A drone's motor pod ends in a round neck, split along its horizontal middle plane, which must be squeezed onto a carbon arm tube. Two of these parts, one above and one below, do the squeezing.
- The neck is 34.5 mm across, with a slit 0.4 mm high on both sides.
- The clamp's middle lies 80.5 mm from the rotor axis. The neck is free from 60 to 95 mm, except for lock-screw seats, 6.2 mm across, on top and underneath at 91 mm.
- Together the two must press the neck shut with about 1.2 kN.
- The upper and lower part should be the same item.
- Outdoors, in rain and vibration.
- 1,000 a year.

Two M2.5 screws at 0.3 N m give 0.3 / (0.2 × 0.0025) = 600 N each, so together the 1.2 kN asked for. One ear is tapped and the other is clear; turned over, the same part is its own partner.

The halves stand 0.6 mm apart, more than the neck's 0.4 mm slit, so the neck closes before the ears meet.

The band is 8 mm wide and 2.25 mm thick. The screw pulls about 4 mm outside it, which bends it just above the ear: with no help from the neck, 600 × 4.2 / 6.75 plus 33 MPa of tension is about 400 MPa. 6061 would yield there, so I take 7075-T6. The ears are 5.2 mm high and widen to 16 mm where they meet the neck.

The profile is milled from the side, then the band is thinned from above, and the ears are shaped and drilled from the split.

A sharp corner between ear and band would lie just where the band is most stressed, and a cutter from the side can't leave one. So this corner has a radius of 0.75 mm, milled last from the side with a 1.5 mm cutter, when the band is only 8 mm wide. The radius takes 0.55 mm of the ear's top, and a 4.7 mm button head leaves 0.64 mm there.

The model, in FreeCAD:

```python
"""Collar half. One ear is tapped and one is clear, so that two like halves make the collar; its screws take 0.3 N m.
The origin lies on the neck's axis in the clamp's middle, 80.5 mm from the rotor axis; x runs along the neck, and z = 0 is the middle of the split."""

import math

import FreeCAD as App
import Part
from FreeCAD import Vector

NECK_R = 17.25
COLLAR_W = 8
COLLAR_R = 19.5
COLLAR_GAP = 0.3
EAR_Y = 21.7
EAR_H = 5.5
EAR_ROUND = 3.8
EAR_BLEND = 0.75  # between the ear's top and the band, for a 1.5 mm cutter
WING_W, WING_Y, WING_BLEND = 16, 18.1, 3.5  # each ear blends into the neck on both flanks
CLEARANCE = {2: 2.2, 2.5: 2.7, 3: 3.4, 4: 4.5}


def band_outline():
    """The band from the side, with its radius into the top of each ear."""
    reach = COLLAR_R + EAR_BLEND
    blend_z = EAR_H + EAR_BLEND
    centre = Vector(0, math.sqrt(reach**2 - blend_z**2), blend_z)
    low = centre - Vector(0, 0, EAR_BLEND)
    high = centre * (COLLAR_R / reach)
    middle = centre + (low + high - centre * 2).normalize() * EAR_BLEND

    def across(p):
        return Vector(0, -p.y, p.z)

    foot = Vector(0, reach, COLLAR_GAP)
    shoulder = Vector(0, reach, EAR_H)
    edges = [
        Part.LineSegment(across(foot), foot).toShape(),
        Part.LineSegment(foot, shoulder).toShape(),
        Part.LineSegment(shoulder, low).toShape(),
        Part.Arc(low, middle, high).toShape(),
        Part.Arc(high, Vector(0, 0, COLLAR_R), across(high)).toShape(),
        Part.Arc(across(high), across(middle), across(low)).toShape(),
        Part.LineSegment(across(low), across(shoulder)).toShape(),
        Part.LineSegment(across(shoulder), across(foot)).toShape(),
    ]
    return Part.Face(Part.Wire(edges))


def upright_edges(shape):
    return [e for e in shape.Edges if e.BoundBox.ZLength > 1]


def both_ears():
    """Both ears, with the wings that blend them into the neck."""
    height = EAR_H - COLLAR_GAP
    length = 2 * EAR_Y + COLLAR_W
    ears = Part.makeBox(COLLAR_W, length, height, Vector(-COLLAR_W / 2, -length / 2, COLLAR_GAP))
    ears = ears.makeFillet(EAR_ROUND, upright_edges(ears))
    wings = Part.makeBox(WING_W, 2 * WING_Y, height, Vector(-WING_W / 2, -WING_Y, COLLAR_GAP))
    ears = ears.fuse(wings).removeSplitter()
    corners = [
        e for e in upright_edges(ears)
        if abs(e.CenterOfMass.x) < WING_W / 2 - 1 and abs(e.CenterOfMass.y) < EAR_Y
    ]
    return ears.makeFillet(WING_BLEND, corners)


band = band_outline().translated(Vector(-COLLAR_W / 2, 0, 0)).extrude(Vector(COLLAR_W, 0, 0))
collar = both_ears().fuse(band).removeSplitter()

neck = Part.makeCylinder(NECK_R, 2 * WING_W, Vector(WING_W, 0, 0), Vector(-1, 0, 0))
collar = collar.cut(neck)

tapped = Part.makeCylinder(2.5 / 2, 2 * EAR_H, Vector(0, -EAR_Y, 0))  # M2.5
clear = Part.makeCylinder(CLEARANCE[2.5] / 2, 2 * EAR_H, Vector(0, EAR_Y, 0))
collar = collar.cut(tapped).cut(clear)

result = collar.removeSplitter()
Part.show(result)
```
